Over each side door of a delivery vehicle runs a member that ties the body frame together; 200 a year in all.

Lengthways, measure from the door's middle. Two upright steel posts, 25 mm square, stand under the member at 470.5 mm ahead and behind. Steel roof ribs lie on top of it at 470.5 behind, 55 behind, 55 ahead and 440 ahead; another rib hangs under it at 510 ahead. The door's hinge is screwed up against its underside with M5 screws at 110, 320 and 390 mm each way, and these must hold through years of slamming. Three hooks on the plastic side panel reach over its top and 9 mm down both sides; their slot is 25.6 mm wide.

A person leaning on the roof may put 500 N on it midway between the posts. It stays dry, apart from condensation.

The hooks' slot asks for a width of 25 mm, and the ribs and posts want flat faces to be welded to. A 25 x 25 x 1.5 tube in S235 gives both.

Taken as a simple beam of 941 mm, 500 N in the middle makes 118 N m. Over 1,000 mm³ that is 118 MPa. The nearest screw holes are 110 mm from the middle, where the moment has dropped to 90 N m; there the weakened section sees about 112 MPa.

The tube is sawn to 1,033 mm. At the rear it ends flush with its post. At the front it runs on to 550 mm from the door's middle, to carry the rib at 510.

A 1.5 mm wall is too thin for an M5 thread that must hold a door, so the underside has six 7 mm holes for rivet nuts. They are countersunk, to let the nuts' heads lie flush under the hinge. The holes are drilled in a jig, because the hinge spans all six.

The part in FreeCAD (millimetres):

```python
"""Header. x runs forward from the tube's middle, which lies 33.5 mm ahead of the door's middle; z is up."""

import FreeCAD as App
import Part
from FreeCAD import Vector

SKIN_T = 2
WALL_Y = -485  # face of the monitor wall
DOOR_HINGE_Y = (-390, -320, -110, 110, 320, 390)
NUT_HOLE = 7
RIB, RIB_T = 25, 1.5
POST_Y = -WALL_Y - SKIN_T - RIB / 2
HEADER_END = 550
Z = Vector(0, 0, 1)


def rounded_bar(length, w, h, r):
    bar = Part.makeBox(length, w, h, Vector(-length / 2, -w / 2, -h / 2))
    return bar.makeFillet(r, [e for e in bar.Edges if e.BoundBox.XLength > length / 2])


def tube(length, w, h, t):
    """Rectangular tube along x."""
    return rounded_bar(length, w, h, 1.5 * t).cut(rounded_bar(length, w - 2 * t, h - 2 * t, 0.5 * t))


HEADER_Y = (HEADER_END - POST_Y - RIB / 2) / 2


def make_header():
    header = tube(HEADER_END + POST_Y + RIB / 2, RIB, RIB, RIB_T)
    for y in DOOR_HINGE_Y:
        point = Vector(y - HEADER_Y, 0, -RIB / 2)
        header = header.cut(Part.makeCylinder(NUT_HOLE / 2, 4 * RIB_T, point - Z * (2 * RIB_T), Z))
        # countersunk for a rivet nut's head
        header = header.cut(Part.makeCone(NUT_HOLE / 2 + 0.5, NUT_HOLE / 2 - 0.5, 1, point, Z))
    return header


result = make_header()
Part.show(result)
```
